- What it does: forms one end of the axle on which a robot's tool tilts, and passes the tilting torque from a bevel wheel into the tilt housing.
- Datum: the wrist's middle plane; heights run outward along the tilt axis.
- Tilt housing: 62 mm recess, floor at 18.5, rim at 25.2 mm; four M4 threads at (±22.5, ±13); two 4 mm dowels at (±26, 0), on a 52 mm circle.
- Lip seal: for a 37 mm shaft, at 26 to 30 mm.
- Bevel wheel: 20 mm bore, from 40 to 64 mm, with a 0.5 mm shim of 20 × 28 mm behind it; key 6 × 6 × 22 centred at 52 mm.
- It goes in from outside, through a 76 mm bore, after the tilt housing is in place.
- Torque: 25 N m rated, 45 peak, reversing. A bearing on the wheel's hub, at 54 to 64 mm, supports this end of the axle with up to 1.4 kN.
- Greased wrist; 400 a year.

A flanged stub that bolts on from outside lets the bare tilt housing slide into the wrist first. The flange is 61.97 mm across, which centres it in the recess, and 6.7 mm thick, flush with the rim. The M4 heads sink into it.

The two dowels fix the angle. Taking all of the peak torque, each would carry 45/0.026/2 = 865 N. They go in together, so their holes are reamed to a position of 0.016 mm.

Outward, the diameters step down: 37 mm for the seal, 28 mm as a shoulder for the shim, and 20.02 mm for the shrunk wheel. Torsion in the 20 mm seat is 45,000/1,571 = 29 MPa, and bending at its shoulder 1,400 × 19.5/785 = 35 MPa, before the keyseat's notch. The key alone would bear 63 MPa at rated torque.

I turn it from heat-treated 42CrMo4, induction-harden the seal track, and grind the flange, seal track and wheel seat. The seal needs a hard, smooth track, of at least 45 HRC; the heat-treated steel alone has about 30.

CAD program (build123d, mm):

```python
"""Trunnion."""

import math
from collections import namedtuple
from build123d import *

Turned = namedtuple("Turned", "start outside bore edge teeth", defaults=((), 0.5, None))
Key = namedtuple("Key", "width height length depth")
DRAFT = 1.5
SHRINK = 0.02
SLIP = 0.03
RIM_UNDER_ROOT = 0.2
CLEARANCE = {3: 3.4, 4: 4.5, 5: 5.5, 6: 6.6, 8: 9, 10: 11, 12: 13.5}
COUNTERBORE = {4: 8, 5: 10, 6: 11, 8: 15, 10: 18, 12: 20}
SHIM = 0.5  # nominal; the pack behind the bevel wheel is measured and chosen at assembly, to set the wheel's mesh
KEYS = {"10x8x32": Key(10, 8, 32, 5), "6x6x22": Key(6, 6, 22, 3.5), "5x5x20": Key(5, 5, 20, 3), "4x4x16": Key(4, 4, 16, 2.5),
        "4x4x10": Key(4, 4, 10, 2.5), "3x3x16": Key(3, 3, 16, 1.8)}  # DIN 6885
TILT_WIDTH = 50.4
TILT_RECESS = (62, 18.5)
WHEEL_HUB = (40, 64)
TRUNNION_FLANGE = (TILT_RECESS[0] - SLIP, TILT_WIDTH / 2)
TRUNNION = Turned(TILT_RECESS[1], [TRUNNION_FLANGE, (37, 32), (28, WHEEL_HUB[0] - SHIM), (20 + SHRINK, WHEEL_HUB[1])])
TRUNNION_SCREWS, TRUNNION_SCREW_SEAT, TRUNNION_DOWELS = (45, 26), 21, (52, 2, 0)
BEVEL_KEY_AT = sum(WHEEL_HUB) / 2
ALONG_X = Plane.YZ


def polar(radius, angle):
    return radius * math.cos(math.radians(angle)), radius * math.sin(math.radians(angle))


def bolt_circle(diameter, count, start=None, at=(0, 0)):
    """Evenly spaced points, the first half a step from x unless start says otherwise."""
    first = 180 / count if start is None else start
    return [(at[0] + x, at[1] + y) for x, y in (polar(diameter / 2, first + 360 * k / count) for k in range(count))]


def corners(width, height):
    return [(x * width / 2, y * height / 2) for x in (-1, 1) for y in (-1, 1)]


def outline(circles, grow=0):
    """The face inside tangents and arcs round a list of corners."""
    circles = [(x, y, r + grow if r else 0) for x, y, r in circles]
    tangents = []
    for (x0, y0, r0), (x1, y1, r1) in zip(circles, circles[1:] + circles[:1]):
        normal = math.atan2(y1 - y0, x1 - x0) - math.acos((r0 - r1) / math.hypot(x1 - x0, y1 - y0))
        way = Vector(math.cos(normal), math.sin(normal))
        tangents.append((Vector(x0, y0) + way * r0, Vector(x1, y1) + way * r1))
    edges = []
    for (start, end), (onward, _) in zip(tangents, tangents[1:] + tangents[:1]):
        edges.append(Edge.make_line(start, end))
        if (onward - end).length > 1e-6:
            edges.append(Edge.make_tangent_arc(end, end - start, onward))
    return Face(Wire(edges))


def polygon(points):
    return Face(Wire.make_polygon([Vector(*p) for p in points]))


def prism(face, start, end, draft=0, on=Plane.XY, mode=Mode.ADD, edge=0):
    """An extrusion from start to end, narrowing by the draft, its far edge rounded."""
    with BuildPart(mode=Mode.PRIVATE) as body:
        extrude(face if face.normal_at().Z > 0 else -face, abs(end - start), taper=draft)
        if edge:
            fillet(body.faces().sort_by(Axis.Z)[-1].edges(), edge)
    add(on.offset(start).location * (body.part if end > start else body.part.mirror(Plane.XY)), mode=mode)


def boss(radius, start, end, at=((0, 0),), on=Plane.XY, mode=Mode.ADD, draft=DRAFT):
    """Round bosses that narrow from start to end."""
    tip = radius - abs(end - start) * math.tan(math.radians(draft))
    way = on.z_dir * math.copysign(1, end - start)
    add([Solid.make_cone(radius, tip, abs(end - start), Plane(on.from_local_coords((x, y, start)), x_dir=on.x_dir, z_dir=way)) for x, y in at], mode=mode)


def rod(diameter, start, end, at=((0, 0),), on=Plane.XY, mode=Mode.ADD):
    add([Solid.make_cylinder(diameter / 2, abs(end - start), Plane(on.from_local_coords((x, y, min(start, end))), x_dir=on.x_dir, z_dir=on.z_dir)) for x, y in at], mode=mode)


def bore(diameter, start, end, at=((0, 0),), on=Plane.XY, lead_in=0):
    """Holes from their mouth at start to end."""
    rod(diameter, start, end, at, on, Mode.SUBTRACT)
    if lead_in:
        boss(diameter / 2 + lead_in, start, start + math.copysign(lead_in, end - start), at, on, Mode.SUBTRACT, 45)


def counterbore(size, start, seat, end, at, on=Plane.XY):
    bore(COUNTERBORE[size], start, seat, at, on)
    bore(CLEARANCE[size], seat, end, at, on)


def spin(points, on=Plane.XY, mode=Mode.ADD):
    """A body of revolution about the plane's normal, from (radius, height) points."""
    face = on.location * polygon([(r, 0, z) for r, z in points])
    add(Solid.revolve(face, 360, Axis(on.origin, on.z_dir)), mode=mode)


def contours(piece):
    """The outside and the bore of a turned piece as (radius, height) points, with every outer corner chamfered."""
    def run(steps):
        points, z = [], piece.start
        for *diameters, end in steps:
            points += [p for p in ((diameters[0] / 2, z), (diameters[-1] / 2, end)) if p not in points[-1:]]
            z = end
        return points

    outside = run(piece.outside)
    loop = outside + run(piece.bore or [(0, outside[-1][1])])[::-1]
    sides, tip = ([], []), piece.teeth and max(outside)[0]
    for k, point in enumerate(loop):
        here = Vector(point)
        back, ahead = Vector(loop[k - 1]) - here, Vector(loop[(k + 1) % len(loop)]) - here
        size = min(piece.edge, 0.4 * back.length, 0.4 * ahead.length)
        outer_corner = 0 < point[0] != tip and size >= 0.2 and ahead.normalized().cross(back.normalized()).Z > 0.99
        cut = [here + way.normalized() * size for way in (back, ahead)] if outer_corner else [here]
        sides[k >= len(outside)].extend((round(p.X, 4), round(p.Y, 4)) for p in cut)
    return sides[0], sides[1][::-1]


def turn(piece, on=Plane.XY):
    """A turned body; a gear's is drawn up to the rim that carries its teeth."""
    outside, inside = contours(piece)
    if piece.teeth:
        outside = [(min(r, root_radius(piece.teeth) - RIM_UNDER_ROOT), z) for r, z in outside]
    spin(outside + inside[::-1], on)


def root_radius(gear):
    return gear.module * (gear.teeth / 2 + gear.shift - 1.25)


def key_outline(key, at=0):
    half = (key.length - key.width) / 2
    return outline([(0, at - half, key.width / 2), (0, at + half, key.width / 2)])


def keyseat(diameter, size, at):
    """The seat of a parallel key in a shaft along z, on its x side."""
    prism(key_outline(KEYS[size], at), diameter / 2 - KEYS[size].depth, diameter / 2 + 0.1, on=ALONG_X, mode=Mode.SUBTRACT)


def flanged_trunnion(piece):
    with BuildPart() as trunnion:
        turn(piece)
        counterbore(4, TILT_WIDTH / 2, TRUNNION_SCREW_SEAT, piece.start, corners(*TRUNNION_SCREWS))
        bore(4, TILT_WIDTH / 2, piece.start, bolt_circle(*TRUNNION_DOWELS))
    return trunnion.part


with BuildPart() as trunnion:
    add(flanged_trunnion(TRUNNION))
    keyseat(20, "6x6x22", BEVEL_KEY_AT)

result = trunnion.part
```
